- Separates a wire feeder, which is live at welding voltage, from the earthed steel shelf that it stands on.
- Datum: the feeder's origin, in the plane of its foot.
- Feeder foot: flat, 6 mm thick, from x = −78 to −8 and y = −139 to 57, corner radius 6.
- Four M6 screws at (−64, −128), (−56, 48), (−20, −128) and (−20, 48). Each runs in an insulating bush of 8 mm outside diameter, which has a collar on top of the foot, under the screw's head, and reaches 2 mm below the foot.
- Shelf: painted steel with 6.6 mm holes, nowhere smaller than the foot; at the front it ends 1 mm beyond it.
- Voltage: up to about 120 V DC.
- Load: 10 kg shaken at 3 g, and the clamping of the screws. It must not creep, or they come loose.
- Warm, dusty, sometimes wet.
- Number needed: 600 a year.

Rubber or a soft plastic would creep under the screws. Phenolic laminate insulates, stays hard when warm, and can be milled from sheet to its final shape, so the part is a flat plate. It must not be laser cut: that chars the outline and the holes, and char conducts, just where only 3 mm part the live foot from the shelf.

The bushes set the thickness. They reach 2 mm below the foot, so a plate of 3 mm takes them in and keeps their ends 1 mm off the shelf. A 2 mm plate would let them touch the steel, and any tolerance would then lift their collars off the foot, which the screws would no longer clamp. The four holes are 8.3 mm, an easy fit on the 8 mm bushes, which also place the plate.

The outline is that of the foot, 70 by 196 mm, so the whole foot is supported. Its edge is therefore flush, and the path over the surface from foot to shelf is only the 3 mm of thickness. That serves for 120 V while the edge is clean; metal dust there has to be wiped off at service.

The model, in OpenSCAD:

```openscad
// Feeder insulator. Its underside, on the shelf, is z = 0; the feeder's origin lies over the program's, at z = 3.

$fn = 96;

eps = 0.01;

insulator_t = 3;
bush_d = 8;
feeder_screws = [[-64, -128], [-56, 48], [-20, -128], [-20, 48]];  // from the feeder's origin
feeder_foot = oblong(-78, -139, -8, 57, 6);

// Corner circles, each [x, y, r]
function oblong(x0, y0, x1, y1, r) =
    [[x1 - r, y0 + r, r], [x1 - r, y1 - r, r], [x0 + r, y1 - r, r], [x0 + r, y0 + r, r]];

// The face inside a string laid round the circles.
module outline(circles) {
    hull()
        for (c = circles)
            translate([c[0], c[1]])
                circle(r = c[2]);
}

// A blank with holes of one diameter at the spots.
module flat_piece(circles, thickness, d, spots) {
    difference() {
        linear_extrude(height = thickness)
            outline(circles);
        for (spot = spots)
            translate([spot[0], spot[1], -eps])
                cylinder(d = d, h = thickness + 2 * eps);
    }
}

flat_piece(feeder_foot, insulator_t, bush_d + 0.3, feeder_screws);
```
